We need 5,000 a year of the pinion that drives a servo's output gear, together with the means to carry it in two bushes. Heights are from the gear deck, in mm.

- Output gear: module 0.5, 35 teeth, shift -0.4, 20°; centre distance 11.25; teeth from 3.4 to 7.4.
- Lower bush: bore 2.5, from -1.9 to 0.2; the motor's face lies at -2.0.
- Upper bush: bore 3.0, its mouth chamfered 0.15, thrust face at 10.3; blind end at 12.8.
- A driven wheel, 2.5 thick, is fixed on from 7.65 to 10.15 and brings in 0.96 N m at stall. Its hole may follow this part's teeth, up to 5.5 across.
- A separate gear, bore 2.53, chamfered 0.15 at both ends, spins freely about this axis from 0.25 to 3.3.
- Stall loads: 376 N at the output mesh; 210 N on the lower bush, 290 N on the upper.
- Greased, about 390 rpm.

With 376 N between two supports 12 mm apart, a bored pinion on a thin pin would be weak. Pinion and shaft are therefore one piece of 16MnCr5, turned, hobbed, case-hardened and ground.

The centre distance gives 10 teeth. A shift of +0.4 thickens their roots and matches the wheel's -0.4. Full teeth run from 3.4 to 7.65 mm. Above that they are turned down to 5.5 mm and key into the driven wheel, so its torque doesn't rest on friction alone.

The journals are 2.485 and 2.985 mm, which leaves 0.015 mm of play in each bush. Both are ground in the same holding as the stub, so they run true with it. The lower one also carries the free gear. It is the most bent section: 210 N at 4.2 mm gives about 590 MPa at stall. A 0.1 mm fillet eases the foot of each journal. One of 0.2 mm would be 0.05 mm too large for the 0.15 mm chamfers of the upper bush and the free gear: under side load it would catch the edge of the bore before the end faces meet. At 0.1 mm it clears that edge by 0.05 mm. The smaller radius is a sharper notch: it raises the 590 MPa about 2.3 times, to some 1360 MPa, where 0.2 mm would raise it 1.9 times. The hardened case, at about 60 HRC, bears some 2000 MPa at a standstill.

The model, in FreeCAD:

```python
"""Pinion 3. The pinion with its stub and two journals; heights count from the case's underside, so the gear deck is at 22.2."""

from math import acos, cos, pi, radians, sin, tan

import FreeCAD as App
import Part
from FreeCAD import Vector

LEAD_IN = 0.2


class Teeth:
    def __init__(self, module, count, shift, backlash, angle=20):
        self.module = module
        self.count = count
        self.shift = shift
        self.backlash = backlash
        self.angle = angle

    @property
    def pitch_d(self):
        return self.module * self.count

    @property
    def tip_d(self):
        return self.pitch_d + 2 * self.module * (1 + self.shift)

    @property
    def root_d(self):
        return self.tip_d - 4.5 * self.module


class Bush:
    def __init__(self, bore, seat, length, flange):
        self.bore = bore
        self.seat = seat
        self.length = length
        self.flange = flange


PINION_3 = Teeth(0.5, 10, 0.4, 0.02)
STUB_3 = 5.5
END_PLAY = 0.1
PIVOT_PLAY = 0.015
DECK = 22.2
WHEEL_3_Z = 29.85
OUTPUT_Z = 25.6
PINION_3_Z, TRAIN_TOP = OUTPUT_Z, 32.4
DECK_BUSH = Bush(2.5, 4, 1.9, 4.8)
CENTRE_BUSH = Bush(3, 5, 2.2, 5.8)
BORE_EDGE = 0.15
PIVOT_FILLET = 0.1  # smaller than the 0.15 chamfers of the upper bush and the free gear, so that the end faces meet first
LOWER_PIVOT, UPPER_PIVOT = DECK_BUSH.bore - PIVOT_PLAY, CENTRE_BUSH.bore - PIVOT_PLAY
SEAT_ROOF = 35
PIVOT_FOOT, PIVOT_TOP = DECK - DECK_BUSH.length + END_PLAY, SEAT_ROOF - 2 * END_PLAY


def rim(shape, z):
    """The edges of a shape that lie at height z."""
    return [e for e in shape.Edges if abs(e.BoundBox.ZMin - z) + abs(e.BoundBox.ZMax - z) < 1e-3]


def turned(*outline):
    """A half section in the XZ plane, from (diameter, height) corners."""
    points = [Vector(d / 2, 0, z) for d, z in outline]
    return Part.Face(Part.makePolygon(points + points[:1]))


def toothed(teeth):
    """An involute gear's outline, out to tip_d; the first tooth points along +x."""
    angle, pitch = radians(teeth.angle), 2 * pi / teeth.count
    base, root, tip = teeth.pitch_d / 2 * cos(angle), teeth.root_d / 2, teeth.tip_d / 2
    thick = teeth.module * (pi / 2 + 2 * teeth.shift * tan(angle)) - teeth.backlash
    foot = root + 0.3 * teeth.module  # where the round root meets the flank
    radii = [foot + (tip - foot) * k / 5 for k in range(6)]

    def polar(r, turn):
        return Vector(r * cos(turn), r * sin(turn), 0)

    def flank(r, tooth, side):
        roll = acos(min(base / r, 1))
        return polar(r, tooth * pitch + side * (thick / teeth.pitch_d + tan(angle) - angle - tan(roll) + roll))

    def flank_edge(tooth, side):
        curve = Part.BSplineCurve()
        curve.interpolate([flank(r, tooth, side) for r in radii])
        return curve.toShape()

    edges = []
    for k in range(teeth.count):
        edges.append(flank_edge(k, -1))
        edges.append(Part.Arc(flank(tip, k, -1), polar(tip, k * pitch), flank(tip, k, 1)).toShape())
        edges.append(flank_edge(k, 1))
        edges.append(Part.Arc(flank(foot, k, 1), polar(root, (k + 0.5) * pitch), flank(foot, k + 1, -1)).toShape())
    return Part.Face(Part.Wire(edges))


outside = PINION_3.tip_d + 1
section = turned((0, PIVOT_FOOT), (LOWER_PIVOT - 2 * BORE_EDGE, PIVOT_FOOT), (LOWER_PIVOT, PIVOT_FOOT + BORE_EDGE), (LOWER_PIVOT, PINION_3_Z),
                 (outside, PINION_3_Z), (outside, WHEEL_3_Z), (STUB_3, WHEEL_3_Z), (STUB_3, TRAIN_TOP - LEAD_IN), (STUB_3 - 2 * LEAD_IN, TRAIN_TOP),
                 (UPPER_PIVOT, TRAIN_TOP), (UPPER_PIVOT, PIVOT_TOP - BORE_EDGE), (UPPER_PIVOT - 2 * BORE_EDGE, PIVOT_TOP), (0, PIVOT_TOP))
shaft = section.revolve(Vector(0, 0, 0), Vector(0, 0, 1), 360)
shaft = shaft.makeFillet(PIVOT_FILLET, [min(rim(shaft, z), key=lambda e: e.Length) for z in (PINION_3_Z, TRAIN_TOP)])
# half a pitch round, so that the seam of the turned faces falls in a gap between teeth
shaft.rotate(Vector(0, 0, 0), Vector(0, 0, 1), 180 / PINION_3.count)

gear = toothed(PINION_3).extrude(Vector(0, 0, PIVOT_TOP - PIVOT_FOOT))
gear.translate(Vector(0, 0, PIVOT_FOOT))

result = shaft.common(gear)
Part.show(result)
```
